A rubber safety edge wraps round each end of our vehicle, and your part is what holds it. Volume: 400 a year.

Datum: the body's hem line, seen from above. It has sides 708 mm apart, R125 corners and an R800 end that reaches 530 mm from mid-length. Heights are from the floor.
- The chassis floor plate, 5 mm thick, has its top at 30 mm and its edge 4.5 mm inside the hem.
- The rubber has a T foot. Its neck is 9.6 mm high and runs from 4 to 6 mm inside the hem; its head is 13 mm high and reaches to 9 mm. The middle is at 44 mm height.
- The body cover's hem, 3 mm thick, ends at 58 mm. It should not be pushed in by a kick.
- The edge's signal lead comes in on one side, 160 mm from mid-length, at 47 mm.
- Wheel covers fill the first 110 mm from mid-length.

A jammed vehicle may press 1 kN onto 100 mm of the rubber.

The same section runs all the way round, with a slot to hold the rubber. That calls for an extrusion, bent to the hem line afterwards. 6063 extrudes well in thin shapes, and the tools are a die and formers for the bends.

The slot opens 10 mm high for the neck and widens to 18 mm behind, so the head can spring in. The web behind it is 4 mm thick. With 10 N/mm at the slot's upper lip, 9 mm above the web's foot, it sees 34 MPa.

A lip rises to 66 mm, about 1 mm behind the cover's hem, and backs it when someone kicks it.

The foot is 14 mm wide and stands on the floor plate. Six M5 x 12 screws of class 10.9 come up through that plate into blind threads, so no screw shows from outside. The ends stop 112 mm from mid-length, clear of the wheel covers. A 5 mm hole for the lead is drilled on both sides, so one part fits both ends of the vehicle.

M4 screws would be too weak for a jam. The 1 kN at the upper lip, 23 mm above the floor plate, tips the channel over its inner edge, which is only 4 mm from the screws. A screw right behind the load may see 1000 x 23 / 4 = 5750 N, and an M4 of class 8.8 is good for 5100 N. An M5 of class 10.9 is good for over 9000 N, even with a button head. The threads are 8 mm deep in core holes of 11 mm. A screw fills 7 mm of its thread, where the aluminium sees about 80 MPa in shear; 6063-T6 stands about 130. The floor plate's designer is asked for 5.5 mm holes for these screws.

The model, in build123d:

```python
"""Bumper channel."""

import math
from build123d import *

HALF_L, HALF_W, NOSE_R, CORNER_R = 530, 354, 800, 125  # outline at the hem
FLOOR_Z = 25
FLOOR_T = 5
FLOOR_TOP = FLOOR_Z + FLOOR_T
CHANNEL_END = 112
CHANNEL_SCREW_IN = 14
EDGE_LEAD_X, EDGE_LEAD_Z, EDGE_LEAD_HOLE = 160, 47, 5  # the contact edge's lead
SIDES = (-1, 1)
UP = (0, 0, 1)
DOWN = (0, 0, -1)
PITCH = {3: 0.5, 4: 0.7, 5: 0.8, 6: 1, 8: 1.25, 10: 1.5, 12: 1.75}


def facing(point, way):
    """A place whose z points that way; its x lies along the product's x where it can, else level."""
    z = Vector(way).normalized()
    return Plane(point, x_dir=(1, 0, 0) if abs(z.X) < 1e-9 else Vector(UP).cross(z), z_dir=z).location


def blind_thread(d, length, drilled):
    """A tapped hole and its deeper core hole, at the current places."""
    Hole(d / 2, length)
    Hole((d - PITCH[d]) / 2, drilled)


def corner(half_l=HALF_L, half_w=HALF_W, nose_r=NOSE_R, corner_r=CORNER_R):
    """The centre of a corner's arc, and the angle at which the end's arc runs into it."""
    turn = math.asin((half_w - corner_r) / (nose_r - corner_r))
    return half_l - nose_r + (nose_r - corner_r) * math.cos(turn), half_w - corner_r, turn


def bumper_line(inset, x_end):
    """The rear run of the outline, so far inside the hem, from the left wheel to the right one."""
    cx, cy, turn = corner()
    r = CORNER_R - inset
    bx, by = cx + r * math.cos(turn), cy + r * math.sin(turn)
    with BuildLine(mode=Mode.PRIVATE) as line:
        Line((x_end, -cy - r), (cx, -cy - r))
        RadiusArc((cx, -cy - r), (bx, -by), -r)
        ThreePointArc((bx, -by), (HALF_L - inset, 0), (bx, by))
        RadiusArc((bx, by), (cx, cy + r), -r)
        Line((cx, cy + r), (x_end, cy + r))
    return line.wire()


def bumper_plane(x):
    """Across the left side at x: out from the hem, and up from the floor."""
    return Plane((x, -HALF_W, 0), x_dir=(0, -1, 0), z_dir=(-1, 0, 0))


CHANNEL_SECTION = [(-18, 30), (-4, 30), (-4, 39), (-6, 39), (-6, 35), (-10, 35), (-10, 53), (-6, 53), (-6, 49), (-4, 49), (-4, 57), (-4.6, 66), (-8, 66), (-8, 57), (-14, 57), (-14, 44), (-18, 42)]


def channel_screws():
    line = bumper_line(CHANNEL_SCREW_IN, CHANNEL_END)
    return [(round((line @ u).X, 1), round((line @ u).Y, 1)) for u in (0.02, 0.16, 0.4, 0.6, 0.84, 0.98)]


with BuildPart() as p:
    with BuildSketch(bumper_plane(CHANNEL_END)):
        Polygon(*CHANNEL_SECTION, align=None)
    sweep(path=bumper_line(0, CHANNEL_END))
    with Locations(*(facing((x, y, FLOOR_TOP), DOWN) for x, y in channel_screws())):
        blind_thread(5, 8, 11)  # M4 would be too weak for a jam
    with Locations(*(facing((EDGE_LEAD_X, side * (HALF_W - 14), EDGE_LEAD_Z), (0, -side, 0)) for side in SIDES)):
        Hole(EDGE_LEAD_HOLE / 2, 5)

result = p.part
```
